- Joins the shoulder and elbow of a SCARA robot, 425 mm apart, with parallel axes. 600 a year, indoors.
- Datum: shoulder axis, underside z = 0, elbow toward +x.
- Shoulder gear, from below: ring Ø110, seat z 23, twelve M4 on Ø102 in four groups, 4 mm pins at x ±51.
- Elbow gear, from above: ring Ø90, seat z 32.5, twelve M3 on Ø83, pins 41 mm either side of its axis along x.
- Buffer under the arm on an M12 screw at x 83. Two M8 stop screws on top at x 359, y ±13.
- Below, fixed stop heads reach z −1. Above, the next arm's buffer sweeps at z 52. With that buffer crushed flat, the housing under the next arm comes within about 3 mm of this arm's side.
- Both seats close in their gear's grease, against O-rings of 88 mm bore at the shoulder and 72 mm at the elbow.
- At zero, a 3 mm key enters a notch in the arm and one in the joint's flange together: under the arm on the shoulder's −x side, on top on the elbow's −y side.
- Bending 240 N m at the shoulder; twist about 55 N m from the payload with the elbow bent. Crashes: 40 kN at the M12, 20 kN at an M8.

Bending is modest, but an arm that is open on one side is soft in twist. The casting is a channel, open below, with a 10 mm top, 9 mm walls and 7 mm diagonal ribs in four bays, which brace it against twisting. At 102 mm wide and 51 mm high it sees about 22 MPa from 240 N m.

Gravity die casting in A356 suits this shape: the open side and 2° of draft let a plain core out, where milling from solid would start from 9 kg. Solid lands stay round the M12 thread, 22 mm deep, and the M8 threads, 19 mm deep.

The whole underside is faced in one set-up with the shoulder's seat. The elbow's seat is then cut with that face on a flat plate, so the two axes come out parallel. The pin holes are reamed with their seats. The trade-off is a wall of only about 4 mm beside the elbow ring at the top.

The part in build123d (millimetres):

```python
"""Inner arm."""

import functools
import math
from types import SimpleNamespace as Sizes
from build123d import *

def polar(r, angle, about=(0, 0)):
    return (about[0] + r * math.cos(math.radians(angle)), about[1] + r * math.sin(math.radians(angle)))


def circle_of(d, count, first=0, about=(0, 0)):
    return [polar(d / 2, first + k * 360 / count, about) for k in range(count)]


def both_sides(*spots):
    return [(x, side * y) for x, y in spots for side in (1, -1)]


INNER_LENGTH = 425
J2_LIMIT = 150
OVERSWING = 1
ELBOW_AT = (INNER_LENGTH, 0)
BASE_H = 165
ARM_Z, ARM_H = 182, 51
FRAME_Z = 247
PITCH = {2.5: 0.45, 3: 0.5, 4: 0.7, 5: 0.8, 6: 1, 8: 1.25, 12: 1.75}
CLEAR = {2.5: 2.9, 3: 3.4, 4: 4.5, 5: 5.5, 6: 6.6, 12: 12.5}
HEAD = {2.5: 4.5, 3: 5.5, 4: 7, 5: 8.5, 6: 10, 8: 13, 12: 18}
COUNTERBORE = {3: 6, 4: 7.5, 5: 9.5}
RUN_OUT = 3  # pitches of core hole under a blind thread
SEAT_PLAY = 0.08  # is added to a milled seat that takes a bought ring
LEAD_IN = 0.5
DOWEL_HOLE = 3.97
DOWEL_CORE = 3.8
DOWEL_IN = 8
DOWEL_VENT = 3
ZERO_W, ZERO_DEPTH = 3, 4  # one notch at each end; at zero, a 3 mm key enters it together with the one in the joint's flange
BUFFER_SCREW = 12
BUFFER_D = 28
BUFFER_THREAD = 22
BUFFER_BOSS = 26


def stop_angle(limit, r, screw):
    """Where a stop screw stands on the buffer's circle, to be met just past the limit."""
    return limit + OVERSWING + 2 * math.degrees(math.asin((BUFFER_D + HEAD[screw]) / 4 / r))


FLANGE_80 = dict(side=80, ear=8, pilot=70, shaft=19, shaft_l=35, key=6, key_l=16, end_screw=6, bolts=circle_of(90, 4, 45))
FLANGE_60 = dict(side=60, ear=7, pilot=50, shaft=14, shaft_l=30, key=5, key_l=20, end_screw=5, bolts=circle_of(70, 4, 45))
SHOULDER_MOTOR = Sizes(**FLANGE_80, body=90, brake=0)  # 750 W
ELBOW_MOTOR = Sizes(**FLANGE_60, body=75, brake=0)  # 400 W
SHOULDER = Sizes(
    motor=SHOULDER_MOTOR, ratio=100, screw=4, d=110, length=34, ring_from=6, spline_d=88, teeth_d=64, teeth_h=14,
    spline_bolts=circle_of(80, 12), ring_bolts=[polar(51, a + b) for a in (45, 135, 225, 315) for b in (-15, 0, 15)], dowels=circle_of(102, 2),
    insert_d=70, insert_bore=24, insert_step=12, insert_ring=(64, 2),
    o_rings=(68, 88), seal_d=32, seal_h=7, spline_dowel=polar(40, 15), mount_dowel=polar(60.5, 180), zero_notch=(58, 0),
    flange_d=134, flange_h=11, spigot_d=106, spigot_h=9, seat=6, grip=8.5, mount_screw=5, mount_bolts=circle_of(121, 6, 30), posts=[],
)
ELBOW = Sizes(
    motor=ELBOW_MOTOR, ratio=50, screw=3, d=90, length=28.5, ring_from=5, spline_d=72, teeth_d=51, teeth_h=11,
    spline_bolts=circle_of(65, 12), ring_bolts=circle_of(83, 12, 15), dowels=circle_of(82, 2),
    insert_d=56, insert_bore=22, insert_step=7, insert_ring=(51.5, 1.5),
    o_rings=(54, 72), spline_dowel=polar(32.5, 15), mount_dowel=polar(48, 150), zero_notch=(48, 90),
    flange_d=104, flange_h=8, spigot_d=88, spigot_h=10, seat=4, grip=9, mount_screw=4, mount_bolts=circle_of(96, 6), posts=both_sides((-37, 10)),
)
J1_STOP_R = 83
ARM_HEAD_R, ARM_W, ARM_BLEND, ARM_DRAFT, ARM_EDGE = 61, 102, 30, 2, 2
ARM_WALL, ARM_TOP, ARM_RIB, ARM_BAYS, ARM_CORNER = 9, 10, 7, 4, 6  # open below, with diagonal ribs
ARM_RIBS = (100, 356)  # from and to, along the arm
ARM_KNOTS = [(ARM_RIBS[0] + k * (ARM_RIBS[1] - ARM_RIBS[0]) / ARM_BAYS, (ARM_W / 2 - ARM_WALL) * (-1) ** k) for k in range(ARM_BAYS + 1)]  # where the ribs meet the walls
ARM_GREASE_D, ARM_ELBOW_POCKET = 80, (92, 21)
ARM_SHOULDER_SEAT = BASE_H + SHOULDER.seat + SHOULDER.length - ARM_Z
ARM_ELBOW_SEAT = FRAME_Z - ELBOW.seat - ELBOW.length - ARM_Z
ARM_SHOULDER_BORE, ARM_ELBOW_BORE = SHOULDER.d + SEAT_PLAY, ELBOW.d + SEAT_PLAY
ARM_SCREW_SINK, ARM_ELBOW_SPOT = 4.5, 22
J2_STOP_R, J2_STOP_SCREW = 67, 8
J2_STOPS = both_sides(polar(J2_STOP_R, stop_angle(J2_LIMIT, J2_STOP_R, J2_STOP_SCREW), ELBOW_AT))  # with the buffer crushed flat, the housing under the next arm still clears this arm's side
J2_STOP_PAD, J2_STOP_THREAD = (40, 66), 19  # under the two screws
ELBOW_RING_BOLTS = [(INNER_LENGTH + x, y) for x, y in ELBOW.ring_bolts]
ELBOW_DOWELS = [(INNER_LENGTH + x, y) for x, y in ELBOW.dowels]
UP = (Align.CENTER, Align.CENTER, Align.MIN)
CUT = Mode.SUBTRACT


def rod(d, z0, z1, at=((0, 0),), mode=Mode.ADD):
    """Upright cylinders between two heights."""
    with Locations(*[(x, y, min(z0, z1)) for x, y in at]):
        Cylinder(d / 2, abs(z1 - z0), align=UP, mode=mode)


def hole(d, z0, z1, at=((0, 0),)):
    rod(d, z0, z1, at, CUT)


def tap_drill(size):
    return round(size - PITCH[size], 1)


def tap_hole(size, face, depth, at):
    """Blind threads into a face, downward if depth is negative, with the core hole beyond."""
    hole(size, face, face + depth, at)
    hole(tap_drill(size), face, face + depth + math.copysign(RUN_OUT * PITCH[size], depth), at)


def dowel_seat(face, way, at):
    """Blind reamed holes that run up (way 1) or down (way -1) from a face, with the core hole beyond."""
    hole(DOWEL_HOLE, face, face + way * DOWEL_IN, at)
    hole(DOWEL_CORE, face, face + way * (DOWEL_IN + 1), at)


def zero_notch(start, angle, z0, z1):
    """A slot that runs outward from a point."""
    with BuildSketch(mode=Mode.PRIVATE) as slot:
        SlotCenterPoint(polar(10, angle, start), start, ZERO_W)
    extrude(Pos(0, 0, min(z0, z1)) * slot.sketch, abs(z1 - z0), dir=(0, 0, 1), mode=CUT)


def lead_in(d, face, way, at=((0, 0),)):
    """The chamfer at the mouth of a bore that runs up (way 1) or down (way -1) from a face."""
    with Locations(*[Pos(x, y, face) * Rot(0 if way > 0 else 180, 0, 0) for x, y in at]):
        Cone(d / 2 + LEAD_IN, d / 2, LEAD_IN, align=UP, mode=CUT)


def edges_at(part, z):
    return part.edges().filter_by(lambda e: all(abs((e @ t).Z - z) < 1e-3 for t in (0, 0.4, 1)))


def drafted(plan, z0, z1, draft):
    """Each face of a plan drawn from z0 to z1, narrowing by the draft."""
    way = Vector(0, 0, math.copysign(1, z1 - z0))
    faces = [face if face.normal_at().dot(way) > 0 else -face for face in plan.faces()]
    return [Solid.extrude_taper(Pos(0, 0, z0) * face, way * abs(z1 - z0), draft) for face in faces]


def disc(r, at=(0, 0)):
    return Pos(*at) * Face(Wire.make_circle(r))


@functools.cache
def inner_arm_skin():
    with BuildSketch() as plan:
        Circle(ARM_HEAD_R)
        with Locations((INNER_LENGTH / 2, 0)):
            SlotCenterToCenter(INNER_LENGTH, ARM_W)
        fillet(plan.vertices().filter_by(lambda v: 0 < v.X < ARM_HEAD_R), ARM_BLEND)
    with BuildPart() as arm:
        add(drafted(plan.sketch, 0, ARM_H, ARM_DRAFT))
        fillet(edges_at(arm, ARM_H), ARM_EDGE)
    return arm.part


@functools.cache
def inner_arm_pockets():
    """The bays between the ribs, and the cored ends."""
    with BuildSketch() as bays:
        Rectangle(INNER_LENGTH, ARM_W - 2 * ARM_WALL, align=(Align.MIN, Align.CENTER))
        Circle(SHOULDER.d / 2 + ARM_RIB, mode=CUT)
        with Locations(ELBOW_AT):
            Circle(ARM_ELBOW_POCKET[0] / 2 + ARM_RIB, mode=CUT)
        SlotCenterPoint((J1_STOP_R - 20, 0), (J1_STOP_R, 0), BUFFER_BOSS, mode=CUT)
        for a, b in zip(ARM_KNOTS, ARM_KNOTS[1:]):
            SlotCenterPoint((Vector(a) + Vector(b)) / 2, b, ARM_RIB, mode=CUT)
    rounded = Sketch([offset(offset(bay, -ARM_CORNER), ARM_CORNER).face() for bay in bays.faces() if bay.area > 800])
    pockets = drafted(rounded, 0, ARM_H - ARM_TOP, ARM_DRAFT) + drafted(disc(ARM_ELBOW_POCKET[0] / 2, ELBOW_AT), 0, ARM_ELBOW_POCKET[1], ARM_DRAFT)
    pockets += drafted(disc(ARM_GREASE_D / 2), 0, ARM_H - ARM_TOP, ARM_DRAFT)
    with BuildSketch() as stop_pad:
        with Locations((J2_STOPS[0][0] - 1.5 * J2_STOP_SCREW, 0)):
            RectangleRounded(*J2_STOP_PAD, 8, align=(Align.MIN, Align.CENTER))
    pad = drafted(stop_pad.sketch, ARM_H, ARM_H - J2_STOP_THREAD, ARM_DRAFT)
    return [pocket.fillet(2.5, edges_at(pocket, pocket.bounding_box().max.Z)).cut(*pad) for pocket in pockets]


with BuildPart() as arm:
    add(inner_arm_skin())
    add(inner_arm_pockets(), mode=CUT)
    # Shoulder end: on the reducer's outer ring, screwed from above
    hole(ARM_SHOULDER_BORE, 0, ARM_SHOULDER_SEAT)
    lead_in(ARM_SHOULDER_BORE, 0, 1)
    hole(CLEAR[SHOULDER.screw], ARM_SHOULDER_SEAT, ARM_H, SHOULDER.ring_bolts)
    hole(COUNTERBORE[SHOULDER.screw], ARM_H - ARM_SCREW_SINK, ARM_H, SHOULDER.ring_bolts)
    dowel_seat(ARM_SHOULDER_SEAT, 1, SHOULDER.dowels)
    hole(DOWEL_VENT, ARM_SHOULDER_SEAT, ARM_H, SHOULDER.dowels)
    zero_notch((-SHOULDER.d / 2 + ZERO_W, 0), 180, 0, ZERO_DEPTH)
    tap_hole(BUFFER_SCREW, 0, BUFFER_THREAD, [(J1_STOP_R, 0)])
    # Elbow end: the reducer is sunk in and screwed from below
    hole(ARM_ELBOW_BORE, ARM_ELBOW_SEAT, ARM_H, [ELBOW_AT])
    lead_in(ARM_ELBOW_BORE, ARM_H, -1, [ELBOW_AT])
    hole(CLEAR[ELBOW.screw], 0, ARM_ELBOW_SEAT, ELBOW_RING_BOLTS)
    hole(COUNTERBORE[ELBOW.screw], 0, ARM_ELBOW_SPOT, ELBOW_RING_BOLTS)
    dowel_seat(ARM_ELBOW_SEAT, -1, ELBOW_DOWELS)
    hole(DOWEL_VENT, 0, ARM_ELBOW_SEAT, ELBOW_DOWELS)
    zero_notch((INNER_LENGTH, -ELBOW.d / 2 + ZERO_W), -90, ARM_H - ZERO_DEPTH, ARM_H)
    hole(J2_STOP_SCREW, ARM_H - J2_STOP_THREAD, ARM_H, J2_STOPS)

result = arm.part
```
